A pool cleaner's TPU track must not walk off the outer side of its front wheel, yet the owner must be able to free it with a screwdriver. This part closes that side. Taking the wheel's outer face as datum, the wheel has a bore of 107 mm and a web 14.1 to 16.7 mm deep. The web has four slots, 10.4 mm wide, between radii of 14.8 and 18 mm. The axle's head stops 1.7 mm short of the face. The track's teeth reach from a radius of 55.9 to 58.9 mm, and its outer edge stands 0.4 mm inside the face. In turns it pushes sideways with up to 6 N. The part sees sun and chlorinated water, and 300,000 are needed a year.

The cap has to cover the full depth of the track's teeth, so it is 120 mm across and overlaps the belt behind them by 1 mm. It is moulded in ASA, which keeps its colour in sunlight, and is 2.1 mm thick at the rim with a 0.8 mm dome.

A shallow spigot centres it in the wheel's bore. Four legs, 10 mm wide and tapering from 2.1 mm thick at the root to 1.8 mm at the web, reach through the web's slots and hook behind it with 0.7 mm barbs. Bending a leg that far over 17 mm strains it by at most 1.5 x 2.1 x 0.7 / 17² = 0.8%, which ASA bears repeatedly.

The barbs slope at 45 degrees on the holding side, so the cap lets go when pulled straight, at an estimated 50 N. Pushed or pried at one edge, it tips about the opposite one with twice the legs' lever, and the nearest legs let go first, so about 20 N frees it: still three times the track's push. A notch 8 mm wide and 0.6 mm deep behind the rim takes a small screwdriver, with a tip up to 0.5 mm thick.

The part in build123d (millimetres):

```python
"""Front cap. z runs outboard along the wheel's axis; the wheel's outer face, the brief's datum, is at z = 33.7."""

import math
from build123d import *

DRAFT = 1
WHEELBASE = 330
TRACK_TEETH, FRONT_TEETH, REAR_TEETH = 98, 38, 23
TRACK_LAND = -0.5
TOOTH_DEPTH = 3
PITCH = 10
for _ in range(8):  # the pitch that closes the loop
    FRONT_R, REAR_R = (n * PITCH / (2 * math.pi) for n in (FRONT_TEETH, REAR_TEETH))
    FALL = 2 * math.atan((FRONT_R - REAR_R) / WHEELBASE)  # slope of the upper run
    PITCH = (2 * WHEELBASE + FRONT_R * (math.pi + FALL) + REAR_R * (math.pi - FALL)) / TRACK_TEETH
WHEEL_FACES, WHEEL_WEB, WHEEL_RIM = (0.5, 33.7), (17, 19.6), 2.2
FRONT_CAP_D = 120
CAP_T = 2.1
CAP_DOME = 0.8
CAP_LEGS, CAP_LEG_R, CAP_LEG_T, CAP_LEG_W, CAP_BARB, CAP_NOTCH = 4, 18, 1.8, 10, 0.7, (8, 4, 0.6)


def lean(height, degrees=DRAFT):
    return abs(height) * math.tan(math.radians(degrees))


def oblong(x0, x1, y0, y1, r=0):
    return [(x0, y0, r), (x1, y0, r), (x1, y1, r), (x0, y1, r)]


def outline(corners, inset=0.0, z=0.0):
    """A closed wire through corners (x, y, radius), moved inward by inset."""
    spots = [Vector(p[0], p[1], z) for p in corners]
    turn = math.copysign(1, sum(a.cross(b).Z for a, b in zip(spots, spots[1:] + spots[:1])))
    arcs = []
    for k, corner in enumerate(corners):
        a, b = (spots[k] - spots[k - 1]).normalized(), (spots[(k + 1) % len(spots)] - spots[k]).normalized()
        na, nb = Vector(-a.Y, a.X) * turn, Vector(-b.Y, b.X) * turn
        tip = spots[k] + (na + nb) * (inset / (1 + na.dot(nb)))
        if len(corner) < 3 or not corner[2]:
            arcs.append([tip])
            continue
        r = max(corner[2] - inset * math.copysign(1, a.cross(b).Z * turn), 0.3)
        half = math.acos(a.dot(b)) / 2
        arcs.append([tip - a * (r * math.tan(half)), tip + (b - a).normalized() * (r / math.cos(half) - r), tip + b * (r * math.tan(half))])
    edges = []
    for arc, after in zip(arcs, arcs[1:] + arcs[:1]):
        if len(arc) == 3:
            edges.append(Edge.make_three_point_arc(*arc))
        edges.append(Edge.make_line(arc[-1], after[0]))
    return Wire(edges)


def drafted(corners, z0, z1, draft=DRAFT, inset=0.0):
    """A prism with that plan at z0, which narrows toward z1 by the draft."""
    if not draft:
        return Solid.extrude(Face(outline(corners, inset, z0)), (0, 0, z1 - z0))
    return Solid.make_loft([outline(corners, inset, z0), outline(corners, inset + lean(z1 - z0, draft), z1)], ruled=True)


def lengthwise(front_view, y0, y1, inset=0.0):
    """A front view (x, z, radius), drawn out along y."""
    return Plane.XZ * drafted(front_view, -y0, -y1, 0, inset)


def block(x0, x1, y0, y1, z0, z1):
    return drafted(oblong(min(x0, x1), max(x0, x1), y0, y1), z0, z1, 0)


def wheel_bore_r(teeth):
    return teeth * PITCH / (2 * math.pi) + TRACK_LAND - TOOTH_DEPTH - 0.2 - WHEEL_RIM


def cap_notch(d):
    """Behind a cap's rim, for a blade to prise it off."""
    (wide, long, deep), z = CAP_NOTCH, WHEEL_FACES[1]
    return Rot(0, 0, 180 / CAP_LEGS) * block(d / 2 - long, d / 2 + 1, -wide / 2, wide / 2, z, z + deep)


d = FRONT_CAP_D
teeth = FRONT_TEETH
groove_r = 55

z, r, spigot, catch = WHEEL_FACES[1], d / 2, wheel_bore_r(teeth) - 0.2, WHEEL_WEB[0] - 0.1
dome = lambda at: z + CAP_T + CAP_DOME * (1 - (at / r) ** 2)
with BuildPart() as cap:
    with BuildSketch(Plane.XZ):
        with BuildLine():
            Polyline((0, dome(0)), (0, z), (spigot - 1.6, z), (spigot - 1.5, z - 3.5), (spigot - 0.3, z - 3.5), (spigot, z), (r, z), (r - 0.05, z + 1))
            ThreePointArc((r - 0.05, z + 1), (r - 0.5, z + CAP_T - 0.35), (r - 1.4, dome(r - 1.4)))
            ThreePointArc((r - 1.4, dome(r - 1.4)), (r / 2, dome(r / 2)), (0, dome(0)))
        make_face()
        with Locations((groove_r, dome(groove_r) + 0.5)):
            Circle(1, mode=Mode.SUBTRACT)
    revolve(axis=Axis.Z)
    with Locations((0, 0, dome(0) + 4.6)):
        Sphere(5, mode=Mode.SUBTRACT)  # dimple
    out, inner = CAP_LEG_R, CAP_LEG_R - CAP_LEG_T
    leg = [(inner - 0.3, z), (inner + 0.1, catch - 3.7), (out - 0.5, catch - 3.7), (out + CAP_BARB, catch - CAP_BARB - 0.5), (out + CAP_BARB, catch - CAP_BARB), (out, catch), (out, z)]
    with PolarLocations(0, CAP_LEGS):  # snap legs, whose barbs slope at 45 degrees and let go at about 50 N of straight pull, and gaps in the spigot for their slides
        add(block(out, r, -CAP_LEG_W / 2 - 1.5, CAP_LEG_W / 2 + 1.5, z - 4, z), mode=Mode.SUBTRACT)
        add(lengthwise(leg, -CAP_LEG_W / 2, CAP_LEG_W / 2))
    add(cap_notch(d), mode=Mode.SUBTRACT)

result = cap.part
```
